On each side of a laboratory instrument a sheet-metal rail slides up and down a post, guided by a metal block that hangs below the rail. The block's outer side is bare and needs a cover. Positions are (forward, up) from the post's axis and the rail's top.

- Block: flat face from −17 to 40 forward, down to −90, with M3 threads at (−9, −55) and (33, −80).
- The rail's own outer wall, its inside 0.7 mm further out than the block's face, ends at −27. Bends and paint vary by a few tenths.
- A 21.9 mm clamp sleeve passes through at (15, −55) and ends 3 mm proud of the block. A 24 mm washer turns on its end.
- Nothing may hang below −91.
- Visible, and splashed with buffer.
- 800 a year.

Nothing loads this cover, so it is a flat plate: 1.5 mm aluminium, laser-cut and powder-coated. At that thickness it stays 1.5 mm behind the turning washer.

Its upper edge lies at −27.5. The 0.5 mm seam under the rail's wall takes up the spread of bend and coat, so the two never ride on each other. The lower edge is at −91, the limit, and covers the block by 1 mm. The plate also overlaps the block by 3 mm behind, and in front by 15 mm at the top, tapering to 6 mm at the foot.

A 22.4 mm hole leaves 0.25 mm all round the sleeve, which must move freely when the clamp is worked. Two 3.4 mm holes take the M3 screws. The plate is the same from both faces, so one part fits left and right.

CAD program (CadQuery, mm):

```python
"""Outer cheek."""

import cadquery as cq

CLEAR = {3: 3.4, 4: 4.5, 6: 6.6, 8: 8.4}
ALU_T = 1.5
RAIL_H = 27
CHEEK = [(55, -RAIL_H), (46, -91), (-20, -91), (-20, -RAIL_H)]
CHEEK_SEAM = 0.5  # between the outer cheek and the rail's wall over it, for the bend and the coats
COTTER_AT = (15, -55)
COTTER_D = 22
CHEEK_SCREWS = [(-9, -55), (33, -80)]  # both hold the outer cheek

result = (
    cq.Workplane("YZ")
    .polyline([(y, min(z, -RAIL_H - CHEEK_SEAM)) for y, z in CHEEK])
    .close()
    .pushPoints([COTTER_AT])
    .circle(COTTER_D / 2 + 0.2)
    .pushPoints(CHEEK_SCREWS)
    .circle(CLEAR[3] / 2)
    .extrude(ALU_T / 2, both=True)
)
```
